Five cross pins of our lifting arm turn in two bearings each, and every bearing needs a housing that can be taken off from outside. There are ten on an arm, so 800 a year, all alike.

Take the inner face of the 12 mm steel cheek as datum. The cheek has a 72 mm bore and four M6 threads on a 64 mm square. The bearing is 62 mm outside and 20 mm wide, and lies from 0 to 20 mm, pushed in from the inner side. In two places a 25 mm wide one is used, which stands 5 mm out on the inner side. The pin's end, in places with a 46 mm washer on it, must stay free on the outside.

The radial load reaches 20 kN. The bearing must not creep outward. The arm works indoors among paint and dust.

With 20 kN across the joint, the screws should only hold the housing in, not carry it. A 71.95 mm spigot reaches through the cheek's whole 12 mm and, less its 1 mm chamfer, bears with 20,000 / (72 x 11) = 25 MPa.

The blank is laser-cut from C45 plate, with four 15 mm wide ears on a 78 mm disc for the screws. Spigot and bearing seat are then turned in one chucking, so the pin's axis sits true to the cheek's bore. The piece is zinc plated.

The seat is 61.98 mm, a press fit, 20 mm deep with a 0.8 mm lead-in. Behind it a 2 mm lip with a 56 mm opening stops the bearing from moving out, and clears the 46 mm washer by 5 mm all round. The wall between seat and spigot is 5 mm, backed by the cheek. The flange outside the cheek is 10 mm thick.

The part in CadQuery (millimetres):

```python
"""Pivot housing."""

import math
import cadquery as cq

CLEAR = {4: 4.5, 5: 5.5, 6: 6.6, 8: 9, 10: 11, 12: 13.5, 16: 17.5, 20: 22}
RING_FIT = 0.02
CHEEK_T = 12
PIVOT_BEARING = (35, 62, 20)  # 3007
HOUSING_SEAT, HOUSING_D, HOUSING_FLANGE, HOUSING_PITCH, EAR_D = 72, 78, 10, 64, 15


def housing_flange():
    base = cq.Workplane("XY", origin=(0, 0, CHEEK_T))
    star = base.circle(HOUSING_D / 2).extrude(HOUSING_FLANGE)
    for turn in (45, 135):
        ears = (
            cq.Workplane("XY", origin=(0, 0, CHEEK_T))
            .slot2D(HOUSING_PITCH * math.sqrt(2) + EAR_D, EAR_D, turn)
            .extrude(HOUSING_FLANGE)
        )
        star = star.union(ears)

    def in_corner(edge):
        c = edge.Center()
        return math.hypot(c.x, c.y) < HOUSING_D / 2 + 0.1 and min(abs(c.x), abs(c.y)) > 1

    return star.edges("|Z").filter(in_corner).fillet(5.5)


seat, width = PIVOT_BEARING[1] - RING_FIT, PIVOT_BEARING[2]
top, spigot = CHEEK_T + HOUSING_FLANGE, HOUSING_SEAT / 2 - 0.025

collar = cq.Workplane("XY").circle(spigot).extrude(CHEEK_T).faces("<Z").edges().chamfer(1)
bore = (
    cq.Workplane("XZ")
    .polyline([(0, 0), (seat / 2 + 0.8, 0), (seat / 2, 0.8), (seat / 2, width), (28, width), (28, top), (0, top)])
    .close()
    .revolve(360, (0, 0), (0, 1))
)

result = (
    housing_flange()
    .union(collar)
    .cut(bore)
    .faces(">Z")
    .workplane(origin=(0, 0, top))
    .rarray(HOUSING_PITCH, HOUSING_PITCH, 2, 2)
    .hole(CLEAR[6])
)
```
